This gear links the two stages of a small toy's drive, between motor and wheel axle.

Positions run along its axis from the motor-side case wall, at 0.

- Steel pin, 1.5 mm, held at both ends; the gear turns on it at about 2,500 rpm.
- Motor pinion: acetal, module 0.4, 20°, 11 teeth, profile shift +0.4, centres 10.2 mm away, teeth from 0.3 to 3.3 mm.
- Axle gear: acetal, 38 teeth, shift -0.4, thinned for backlash, centres 9.6 mm away, teeth from 3.1 to 5.3 mm.
- The 2 mm wheel axle passes beside the gear, also at 9.6 mm.
- The opposite case wall is at about 6.0 mm.
- Overall ratio of both stages: about 13.8 to 1.
- The motor stalls at 1.8 mN·m.
- Greased, indoors, quiet; 300,000 needed yearly.

The centres fix the teeth: 2 x 10.2 / 0.4 - 11 = 40, and 2 x 9.6 / 0.4 - 38 = 10. The ratio is then 13.8. Shifts of -0.4 and +0.4 balance the mating gears and keep the centres. The large row is thinned by 0.08 mm for backlash.

At 16.5 mm across, the large row passes the wheel axle with 0.36 mm to spare. It is 1.8 mm wide, which leaves about 1 mm to the axle gear. The whole gear is 5.6 mm long, which leaves 0.3 to 0.4 mm of end float.

Moulded PA6 runs well against acetal. At stall the small teeth carry 1.8 x 3.64 x 0.9 / 2.0 = 2.9 N. With a form factor of 0.3 that is 2.9 / (2.2 x 0.4 x 0.3) = 11 MPa at their roots. The 1.65 mm bore runs freely on the pin and leaves 0.8 mm of wall under the small teeth.

The plain face rubs the case wall, so the gate's scar is sunk in a dimple 0.6 mm deep.

The part in FreeCAD (millimetres):

```python
"""Compound gear. Its plain face runs on the wall of the gear case, so the gate's scar is sunk in a dimple."""

import math
import FreeCAD as App
import Part
from FreeCAD import Vector

DRAFT = 0.7
MODULE = 0.4
WHEEL = 40
SMALL = 10
SHIFT = 0.4
BACKLASH = 0.08
WHEEL_WIDE = 1.8
COMPOUND_LONG = 5.6
DIMPLE_AT, DIMPLE_D, DIMPLE_DEEP = (3.2, 0), 2.6, 0.6  # round the compound gear's gate
PIN_D = 1.5
PIN_RUN = 0.15


def post(at, d, root, tip):
    """A boss or cored hole, d across at its tip and drafted toward its root."""
    long = tip - root
    return Part.makeCone(d / 2 + long * math.tan(math.radians(DRAFT)), d / 2, long, Vector(at[0], at[1], root))


def teeth(count, shift, thinner=0):
    """An involute spur gear's outline at 20 degrees, one tooth on x."""
    pitch, angle = MODULE * count / 2, math.radians(20)
    base, root, tip = pitch * math.cos(angle), pitch + MODULE * (shift - 1.25), pitch + MODULE * (shift + 1)
    involute = lambda a: math.tan(a) - a
    half = lambda r: (math.pi / 2 + 2 * shift * math.tan(angle)) / count - thinner / 2 / pitch + involute(angle) - involute(math.acos(min(base / r, 1)))
    at = lambda r, a: Vector(r * math.cos(a), r * math.sin(a), 0)
    start = max(base, root)
    middle = start + 0.45 * (tip - start)
    outline = []
    for k in range(count):
        a, step = 2 * math.pi * k / count, 2 * math.pi / count
        low, high = a - half(start), a + half(start)
        outline += [
            Part.LineSegment(at(root, low), at(start, low)),
            Part.Arc(at(start, low), at(middle, a - half(middle)), at(tip, a - half(tip))),
            Part.Arc(at(tip, a - half(tip)), at(tip, a), at(tip, a + half(tip))),
            Part.Arc(at(tip, a + half(tip)), at(middle, a + half(middle)), at(start, high)),
            Part.LineSegment(at(start, high), at(root, high)),
            Part.Arc(at(root, high), at(root, a + step / 2), at(root, low + step)),
        ]
    return Part.Face(Part.Wire([curve.toShape() for curve in outline]))


def bore(d, z0, z1):
    """A bore with a lead-in at z0."""
    lead = 0.25
    cone = Part.makeCone(d / 2 + 0.2, d / 2, lead, Vector(0, 0, z0))
    return cone.fuse(Part.makeCylinder(d / 2, z1 - z0 - lead, Vector(0, 0, z0 + lead)))


wheel = teeth(WHEEL, -SHIFT, BACKLASH).extrude(Vector(0, 0, WHEEL_WIDE))
small = teeth(SMALL, SHIFT).extrude(Vector(0, 0, COMPOUND_LONG))
part = wheel.fuse(small).removeSplitter()
part = part.cut(bore(PIN_D + PIN_RUN, 0, COMPOUND_LONG))
part = part.cut(post(DIMPLE_AT, DIMPLE_D, 0, DIMPLE_DEEP))

result = part.removeSplitter()
Part.show(result)
```
